The gearbox body of an outdoor 12 V linear actuator (5,000 a year, IP67) carries screw, gears and motor on parallel axes; z runs rearwards from the gearbox's rear face, y from screw to motor. At y 0 it holds a 21 mm screw bush and a 28 mm thrust bearing seated at z -50, which presses forwards with 4,000 N, and it stops the drive nut at z -66; at y 40.5 an 8 mm gear pin; at y 72 a 30 x 9 mm bearing from z -58, a 24 mm brake drum from z -46.5 and a 62 mm motor can ending at z -52, with M4 tie rods at x ±24.5. A tube with a 45 mm bore and M4 ports at 26 mm radius (36, 144, 225, 315°) seats at z -64, a cover at z -14, and gears 62 and 50 mm across turn on the first two axes. Two 7 mm dowel sleeves round cover screws place the cover, and a 2 mm pin at y 101.3 sets the can's angle. Two M3 screws, 22 mm from the motor's axis, hold a brush holder at z -60.5; its 8 x 14.5 mm socket stands through the floor, 23.2 mm from that axis at 120°. The 25 x 7.5 mm plug of a limit board in the tube's switch channel passes through the tube's seat at y 23. Inside, two M4 screws hold a wire guard (x ±27.5, y 54.5, z -44.8) and an M3 screw a supply socket (x 2, y 94, z -28.5).

Three parallel axes, many bosses and 5,000 a year point to a die casting in A380, milled from both sides and powder coated. Walls are 3 mm and floors 3.5 mm, with 1.5° of draft outside and 1.7° inside. Faces that are machined carry 0.5 mm of stock.

The 62 mm gear nearly fills the room round the screw, so four of the six M5 cover screws stand in bosses that bulge out of the wall. The other two fit inside, at the motor's end. The 4,000 N acts on the screw's axis, 27 mm below the middle of the six, so they do not share it evenly: between stiff castings the lowest two take about 1,100 N each, the next two 720 N and the upper two 180 N. On an M5's 14.2 mm², 1,100 N is 77 MPa, which is light.

Five ribs stiffen the floor round the thrust bearing's boss. The tube centres on a 44.95 mm pilot, 4 mm long, and its screws go in from inside. It seats metal to metal, with a groove 1.15 mm deep for a 1.5 mm seal cord. The tie rods' holes open into the sealed gearbox, so they need no seals of their own.

CAD program (CadQuery, mm):

```python
"""Gear housing."""

import math
import cadquery as cq

MOTOR_Y = 72  # motor axis above the rod
STOCK = 0.5  # on cast faces that are machined
LEAD_IN = 0.5
M4_CLEAR = 4.5
TIGHT, SLIP = -0.02, 0.05  # on the reamer for the holes that grip the dowel sleeves, and the pilot's play in the tube
ORING_GROOVE_W = 2
ORING_GROOVE_DEPTH = 1.15
BOX_R_ROD, BOX_R_MOTOR = 36, 39
BOX_WALL = 3
BOX_FLOOR = 3.5
DRAFT, CORE_DRAFT = 1.5, 1.7
X_SEAM, X_FRONT = -14, -52
X_FLOOR = X_FRONT + BOX_FLOOR
X_COLLAR, COLLAR_R = -58.5, 35.5
X_SEAT, SEAT_GROW, SEAT_TOP_GROW = -64, 2.8, 1
X_SEAT_FLOOR = X_SEAT + BOX_FLOOR
SEAT_POCKET_R, SEAT_CORE_DEPTH, SEAT_RIBS = 31, 7.5, (0, 50, 130, 180, 270)
PILOT_D, PILOT_L, PILOT_WALL, PILOT_GAP = 45, 4, 3, 29  # the housing centres in the tube's bore
PILOT_FIT, X_PILOT = PILOT_D - SLIP, X_SEAT - PILOT_L
FOOT_SEAL_INSET = 1.2
X_NOSE, NOSE_R = -66, 14.5  # the boss that holds the front bush and stops the nut
BOSS_R = 5.8
INNER_BOSS_R = 6.5
OUTER_SCREWS = [(s * x, y) for x, y in ((36, 20), (28.5, -28)) for s in (1, -1)]
UPPER_SCREWS = [(s * 28, 88.5) for s in (1, -1)]
COVER_SCREWS = OUTER_SCREWS + UPPER_SCREWS
X_THREADS = -33.5  # the bosses are cored down to here
DOWELS = [OUTER_SCREWS[0], UPPER_SCREWS[1]]
DOWEL_D = 7
DOWEL_IN = 6
POST_AT = (2, 94)
X_POST = -28.5
X_GUARD = -44.8
GUARD_POSTS = [(s * 27.5, 54.5) for s in (1, -1)]
HEADER_Y = 23
HEADER_W = 25
HEADER_H = 7.5
PLUG_W, PLUG_L = 6, 12.5  # the nose of a two-pole plug
MOTOR_SOCKET_R, MOTOR_SOCKET_ANGLE = 23.2, 120  # on the brush holder; it stands through a window in the floor
TUBE_R, TUBE_FLAT_W, TUBE_TOP, TUBE_CORNER = 32, 44, 38, 6.5
SLOT_Y = -2.5
SLOT_INNER_W = 6.5
SLOT_FLOOR = 26.5
PORT_R = 26
PORT_ANGLES = (36, 144, 225, 315)
PORTS = [(PORT_R * math.cos(math.radians(a)), PORT_R * math.sin(math.radians(a))) for a in PORT_ANGLES]
THRUST_H = 9
FRONT_THRUST_D = 28
FRONT_BUSH_D = 21
X_GEAR = -41
X_FRONT_THRUST = X_GEAR - THRUST_H
CLUTCH_PINION, OUTPUT_GEAR = (1.5, 14, 0.3), (1.5, 40, -0.3)
PIN_Y = OUTPUT_GEAR[0] * (OUTPUT_GEAR[1] + CLUTCH_PINION[1]) / 2
PIN_D = 8
X_PIN = -49
X_PIN_FRONT_BOSS = -43
PIN_SEAT = PIN_D - 0.05
PIN_BOSS_R = 7.5
DRUM_D = 24
X_DRUM = -46.5
DRUM_SEAT = 5
CAN_REGISTER = 62
REGISTER_INSIDE = 52
BEARING_D = 30
BEARING_W = 9
BEARING_SEAT = BEARING_D - 0.02  # N7, in the housing
X_DRIVE_BEARING = -58
X_TIE_NUTS = -46.5
TIE_R = 24.5
TIE_RODS = [(s * TIE_R, 0) for s in (1, -1)]
CAN_PIN_AT = (0, 29.3)
CAN_PIN_D = 2
X_HOLDER_SEAT, BEARING_BOSS_R = -60.5, 18  # the holder is screwed to the boss of the drive end's bearing
HOLDER_SCREW_R, HOLDER_SCREW_ANGLE = 22, 152
HOLDER_SCREWS = [(s * HOLDER_SCREW_R * math.cos(math.radians(HOLDER_SCREW_ANGLE)),
                  s * HOLDER_SCREW_R * math.sin(math.radians(HOLDER_SCREW_ANGLE))) for s in (1, -1)]
TAP_COVER, TAP_M3, TAP_GUARD = (5, 4.2, 13, 15), (3, 2.5, 7.5, 9.5), (4, 3.3, 5.6, 6.7)


def round_corners(sketch, r):
    """Fillets the vertices at which a sketch's outline kinks."""
    edges = sketch.reset().clean().edges().vals()

    def kinks(v):
        a, b = [e.tangentAt(t) for e in edges for t in (0, 1) if (e.positionAt(t) - v.Center()).Length < 1e-4]
        return abs(a.dot(b)) < 0.999

    return sketch.reset().vertices().filter(kinks).fillet(r).reset()


def rounded_rect(w, h, r, at, angle=0):
    return cq.Sketch().push([at]).rect(w, h, angle).reset().vertices().fillet(r).reset()


def round_cutter(points):
    """A round piece, from the (diameter, z) corners of half its section."""
    return cq.Workplane("XZ").polyline([(d / 2, z) for d, z in points]).close().revolve(360, (0, 0, 0), (0, 1, 0))


def cylinder(r, height, at):
    """A cylinder that stands on a point; a negative height hangs down."""
    return cq.Workplane("XY", origin=at).circle(r).extrude(height)


def point_length(d):
    """Length of a 140 degree drill's point."""
    return d / 2 * math.tan(math.radians(20))


def bore(d, depth, lead=LEAD_IN):
    """A flat-bottomed bore with a lead-in, down from z = 0."""
    return round_cutter([(0, 0), (d + 2 * lead, 0), (d, -lead), (d, -depth), (0, -depth)])


def reamed(d, depth):
    """A blind reamed hole with the flat-bottomed pilot under it."""
    return round_cutter([(0, 0), (d + 0.6, 0), (d, -0.3), (d, -depth), (d - 0.2, -depth), (d - 0.2, -depth - 0.6), (0, -depth - 0.6)])


def tapped(d, drill, thread, depth):
    return round_cutter([(0, 0), (d, 0), (d, -thread), (drill, -thread), (drill, -depth), (0, -depth - point_length(drill))])


def core_pin(d, height, draft):
    """A cone of diameter d at z = 0; a negative height hangs down."""
    return round_cutter([(0, 0), (d, 0), (d - 2 * abs(height) * math.tan(math.radians(draft)), height), (0, height)])


def boss(r, height, draft=2, root=0.8):
    """A drafted boss of radius r, blended into the floor that it stands on."""
    lean = math.radians(draft)
    t = root / math.tan(math.radians(90 + draft) / 2)  # from the corner to the ends of the blend
    return (
        cq.Workplane("XZ")
        .moveTo(0, -0.5)
        .lineTo(r + root, -0.5)
        .lineTo(r + root, 0)
        .lineTo(r + t, 0)
        .tangentArcPoint((r - t * math.sin(lean), t * math.cos(lean)), relative=False)
        .lineTo(r - height * math.tan(lean), height)
        .lineTo(0, height)
        .close()
        .revolve(360, (0, 0, 0), (0, 1, 0))
    )


def drafted(outline, wide_z, narrow_z, angle):
    """An outline that lies at wide_z, drawn in by the draft angle towards narrow_z."""
    prism = cq.Workplane("XY").placeSketch(outline).extrude(abs(narrow_z - wide_z), taper=angle)
    if narrow_z < wide_z:
        prism = prism.mirror("XY")
    return prism.translate((0, 0, wide_z))


def at_level(z, points):
    return [(x, y, z) for x, y in points]


def placed(piece, points):
    """Copies of a piece, one at each point."""
    return cq.Workplane("XY").pushPoints(points).eachpoint(lambda loc: piece.val().moved(loc))


def from_front(cutter):
    """Turns a cutter so that it enters from the front."""
    return cutter.rotate((0, 0, 0), (1, 0, 0), 180)


def on_motor(points):
    return [(x, MOTOR_Y + y) for x, y in points]


def box_outline(inset=0):
    """The gearbox's plain outline: two arcs and their tangents."""
    low, high = BOX_R_ROD - inset, BOX_R_MOTOR - inset
    sine = (BOX_R_MOTOR - BOX_R_ROD) / MOTOR_Y
    cosine = math.sqrt(1 - sine**2)
    a, b = (low * cosine, -low * sine), (high * cosine, MOTOR_Y - high * sine)
    wire = (
        cq.Workplane("XY")
        .moveTo(*a)
        .lineTo(*b)
        .threePointArc((0, MOTOR_Y + high), (-b[0], b[1]))
        .lineTo(-a[0], a[1])
        .threePointArc((0, -low), a)
        .close()
        .val()
    )
    return cq.Sketch().face(wire)


def box_outside():
    return round_corners(box_outline().push(OUTER_SCREWS).circle(BOSS_R), 3)


def box_inside():
    return round_corners(box_outline(BOX_WALL).push(COVER_SCREWS).circle(INNER_BOSS_R, mode="s"), 2.6)


def tube_outline(grow=0, top_grow=0, waist=6):
    outline = rounded_rect(TUBE_FLAT_W + 2 * top_grow, TUBE_TOP + 2 * top_grow, TUBE_CORNER + top_grow, (0, TUBE_TOP / 2))
    return round_corners(outline.circle(TUBE_R + grow), waist)


def foot_seal_line():
    """Follows the tube's wall, round the backs of its slots."""
    line = (
        tube_outline(-FOOT_SEAL_INSET, -FOOT_SEAL_INSET, 6 + FOOT_SEAL_INSET)
        .push([(s * TUBE_R, SLOT_Y) for s in (1, -1)])
        .rect(2 * (TUBE_R - SLOT_FLOOR + FOOT_SEAL_INSET), SLOT_INNER_W + 2 * FOOT_SEAL_INSET, mode="s")
    )
    return round_corners(line, 1.5)


def seal_groove(line):
    """The groove for a moulded seal, up from z = 0."""
    wire = line.wires().val()
    outer, inner = (wire.offset2D(way * ORING_GROOVE_W / 2)[0] for way in (1, -1))
    return cq.Workplane(obj=cq.Solid.extrudeLinear(outer, [inner], cq.Vector(0, 0, ORING_GROOVE_DEPTH)))


def housing_room():
    """The room for the gears, and the pocket behind the tube's seat."""
    return (
        drafted(box_inside(), X_SEAM + STOCK, X_FLOOR, CORE_DRAFT)
        .faces("<Z").edges().fillet(0.8)
        .union(core_pin(2 * SEAT_POCKET_R, X_SEAT_FLOOR - X_FLOOR, 2.8).translate((0, 0, X_FLOOR)))
        .faces("<Z").edges().fillet(0.6)
    )


def housing_pilot():
    """The ring on which the tube is centred, as cast; it is open under the limit board."""
    inside, outside = PILOT_D - 2 * PILOT_WALL, PILOT_D + 2 * STOCK
    pilot = round_cutter([(inside, X_SEAT), (outside + 0.4, X_SEAT), (outside, X_PILOT), (inside + 0.4, X_PILOT)])
    gap = cq.Sketch().push([(0, PILOT_D / 2)]).rect(PILOT_GAP, PILOT_D).reset()
    return pilot.cut(drafted(gap, X_PILOT, X_SEAT, 3))


def housing_windows():
    """For the limit board's plug and for the motor's socket; both narrow towards the front."""
    board = rounded_rect(HEADER_W + 1.8, HEADER_H + 1.6, 2.5, (0, HEADER_Y))
    angle = math.radians(MOTOR_SOCKET_ANGLE)
    socket_at = (MOTOR_SOCKET_R * math.cos(angle), MOTOR_Y + MOTOR_SOCKET_R * math.sin(angle))
    motor = rounded_rect(PLUG_W + 3.4, PLUG_L + 3.4, 1.2, socket_at, MOTOR_SOCKET_ANGLE)
    return [drafted(board, X_SEAT_FLOOR, X_SEAT - STOCK, 3), drafted(motor, X_FLOOR, X_FRONT - STOCK, 3)]


def housing_casting():
    """The gear housing as it leaves the die."""
    casting = drafted(box_outside(), X_SEAM + STOCK, X_FRONT, DRAFT).faces("<Z").edges().fillet(1.5)
    # seat of the outer tube, with the nose
    casting = (
        casting
        .union(drafted(tube_outline(SEAT_GROW, SEAT_TOP_GROW), X_FRONT + 2, X_SEAT - STOCK, DRAFT))
        .union(core_pin(2 * NOSE_R, X_NOSE - X_SEAT - STOCK, 4).translate((0, 0, X_SEAT)))
        .union(housing_pilot())
    )
    # a web fills the wedges between seat and collar
    web = cq.Sketch().push([(0, TUBE_TOP + 2)]).rect(37, 5).reset()
    casting = casting.union(drafted(web, X_FRONT + 1, X_COLLAR + 1.5, 3))
    # collar of the motor
    collar = (
        round_cutter([(0, X_FRONT + 1), (2 * COLLAR_R + 0.4, X_FRONT + 1), (2 * COLLAR_R - 0.2, X_COLLAR), (0, X_COLLAR)])
        .faces("<Z").edges().fillet(1.5)
    )
    register = round_cutter([(0, X_COLLAR), (CAN_REGISTER - 0.7, X_COLLAR), (CAN_REGISTER - 1.2, X_FRONT - STOCK), (0, X_FRONT - STOCK)])
    casting = casting.union(collar.translate((0, MOTOR_Y, 0))).cut(register.translate((0, MOTOR_Y, 0)))
    # boss of the motor's bearing, with two lugs for the brush holder
    lugs = (
        cq.Workplane("XY")
        .transformed(rotate=(0, 0, HOLDER_SCREW_ANGLE))
        .moveTo(-HOLDER_SCREW_R, -3.5)
        .lineTo(HOLDER_SCREW_R, -3.5)
        .threePointArc((HOLDER_SCREW_R + 3.5, 0), (HOLDER_SCREW_R, 3.5))
        .lineTo(-HOLDER_SCREW_R, 3.5)
        .threePointArc((-HOLDER_SCREW_R - 3.5, 0), (-HOLDER_SCREW_R, -3.5))
        .close()
        .val()
    )
    hub = round_corners(cq.Sketch().circle(BEARING_BOSS_R).face(lugs), 1)
    casting = casting.union(drafted(hub, X_FRONT - STOCK, X_HOLDER_SEAT - STOCK, 2).translate((0, MOTOR_Y, 0)))
    casting = casting.cut(housing_room())
    # the seat is cored out behind the switch channel
    channel = rounded_rect(TUBE_FLAT_W - 2 * BOX_WALL, 20, TUBE_CORNER - BOX_WALL, (0, TUBE_TOP - BOX_WALL - 10))
    channel = round_corners(channel.circle(SEAT_POCKET_R + 1.3, mode="s"), 1.2)
    casting = casting.cut(drafted(channel, X_SEAT - STOCK, X_SEAT + SEAT_CORE_DEPTH, 2.8))
    # bosses and ribs inside
    casting = casting.union(boss(15.3, X_FRONT_THRUST + STOCK - X_SEAT_FLOOR, 3).translate((0, 0, X_SEAT_FLOOR)))
    rib = (
        cq.Workplane("YZ", origin=(14, 0, X_SEAT_FLOOR))
        .polyline([(-2.2, 0), (2.2, 0), (1.8, 9), (-1.8, 9)])
        .close()
        .extrude(18)
    )
    for angle in SEAT_RIBS:
        casting = casting.union(rib.rotate((0, 0, 0), (0, 0, 1), angle))
    casting = (
        casting
        .union(boss(PIN_BOSS_R, X_PIN_FRONT_BOSS + STOCK - X_FLOOR, 4).translate((0, PIN_Y, X_FLOOR)))
        .union(boss(17.5, X_DRUM - X_FLOOR, 5).translate((0, MOTOR_Y, X_FLOOR)))
        .union(boss(15.3, DRUM_SEAT, 4).translate((0, MOTOR_Y, X_DRUM)))
        .union(placed(boss(4.6, X_TIE_NUTS - X_FLOOR, 5, 0.6), at_level(X_FLOOR, on_motor(TIE_RODS))))
        .union(boss(3.6, X_POST - X_FLOOR, 1.6, 0.6).translate((*POST_AT, X_FLOOR)))
        .union(placed(boss(4.2, X_GUARD - X_FLOOR, 3, 0.6), at_level(X_FLOOR, GUARD_POSTS)))
    )
    # cored holes
    for window in housing_windows():
        casting = casting.cut(window)
    bearing_core = round_cutter([(0, X_HOLDER_SEAT - STOCK), (BEARING_D - 0.5, X_HOLDER_SEAT - STOCK), (BEARING_D - 1.5, X_DRIVE_BEARING + BEARING_W - STOCK), (22, X_DRIVE_BEARING + BEARING_W - STOCK),
                                 (21.6, X_DRUM + STOCK), (DRUM_D - 1.1, X_DRUM + STOCK), (DRUM_D - 0.5, X_DRUM + DRUM_SEAT), (0, X_DRUM + DRUM_SEAT)])
    return (
        casting
        .cut(core_pin(FRONT_BUSH_D - STOCK, X_NOSE - X_FRONT_THRUST - 2 * STOCK, 2.3).translate((0, 0, X_FRONT_THRUST + STOCK)))
        .cut(core_pin(PIN_D - STOCK, X_PIN - X_PIN_FRONT_BOSS - STOCK, 3.8).translate((0, PIN_Y, X_PIN_FRONT_BOSS + STOCK)))
        .cut(placed(core_pin(DOWEL_D - 0.3, X_THREADS - X_SEAM - STOCK, 2.15), at_level(X_SEAM + STOCK, COVER_SCREWS)))
        .cut(placed(core_pin(TAP_COVER[1] - STOCK, -TAP_COVER[2], 2.65), at_level(X_THREADS, COVER_SCREWS)))
        .cut(bearing_core.translate((0, MOTOR_Y, 0)))
    )


pilot_turning = round_cutter([(PILOT_FIT, X_SEAT), (120, X_SEAT), (120, X_PILOT), (PILOT_FIT - 2 * LEAD_IN, X_PILOT), (PILOT_FIT, X_PILOT + LEAD_IN)])
can_register = round_cutter([(REGISTER_INSIDE, X_COLLAR), (CAN_REGISTER + 1, X_COLLAR), (CAN_REGISTER, X_COLLAR + LEAD_IN), (CAN_REGISTER, X_FRONT), (REGISTER_INSIDE, X_FRONT)])

housing = (
    housing_casting()
    .cut(cq.Workplane("XY", origin=(0, 0, X_SEAM)).rect(300, 300).extrude(5))
    .cut(cylinder(NOSE_R + 1, -1, (0, 0, X_NOSE)))
    .cut(pilot_turning)
    .cut(seal_groove(foot_seal_line()).translate((0, 0, X_SEAT)))
    .cut(cylinder(FRONT_THRUST_D / 2 + 2, 1, (0, 0, X_FRONT_THRUST)))
    .cut(bore(FRONT_BUSH_D, X_FRONT_THRUST - X_NOSE).translate((0, 0, X_FRONT_THRUST)))
    .cut(cylinder(9, 1, (0, PIN_Y, X_PIN_FRONT_BOSS)))
    .cut(reamed(PIN_SEAT, X_PIN_FRONT_BOSS - X_PIN).translate((0, PIN_Y, X_PIN_FRONT_BOSS)))
    .cut(placed(reamed(DOWEL_D + TIGHT, DOWEL_IN), at_level(X_SEAM, DOWELS)))
    .cut(placed(tapped(*TAP_COVER), at_level(X_THREADS, COVER_SCREWS)))
    .cut(tapped(*TAP_M3).translate((*POST_AT, X_POST)))
    .cut(placed(from_front(tapped(*TAP_M3)), at_level(X_HOLDER_SEAT, on_motor(HOLDER_SCREWS))))
    .cut(placed(tapped(*TAP_GUARD), at_level(X_GUARD, GUARD_POSTS)))
    .cut(bore(DRUM_D, DRUM_SEAT).translate((0, MOTOR_Y, X_DRUM + DRUM_SEAT)))
    .cut(cylinder(REGISTER_INSIDE / 2, -1, (0, MOTOR_Y, X_HOLDER_SEAT)))
    .cut(from_front(bore(BEARING_SEAT, X_DRIVE_BEARING + BEARING_W - X_HOLDER_SEAT)).translate((0, MOTOR_Y, X_HOLDER_SEAT)))
    .cut(can_register.translate((0, MOTOR_Y, 0)))
)
for places, d in ((TIE_RODS, M4_CLEAR), ([CAN_PIN_AT], CAN_PIN_D)):
    for at in at_level(X_TIE_NUTS, on_motor(places)):
        housing = housing.cut(cylinder(d / 2, -(X_TIE_NUTS - X_FRONT + STOCK), at))
for at in at_level(X_SEAT, PORTS):
    housing = housing.cut(cylinder(M4_CLEAR / 2, BOX_FLOOR, at))

result = housing
```
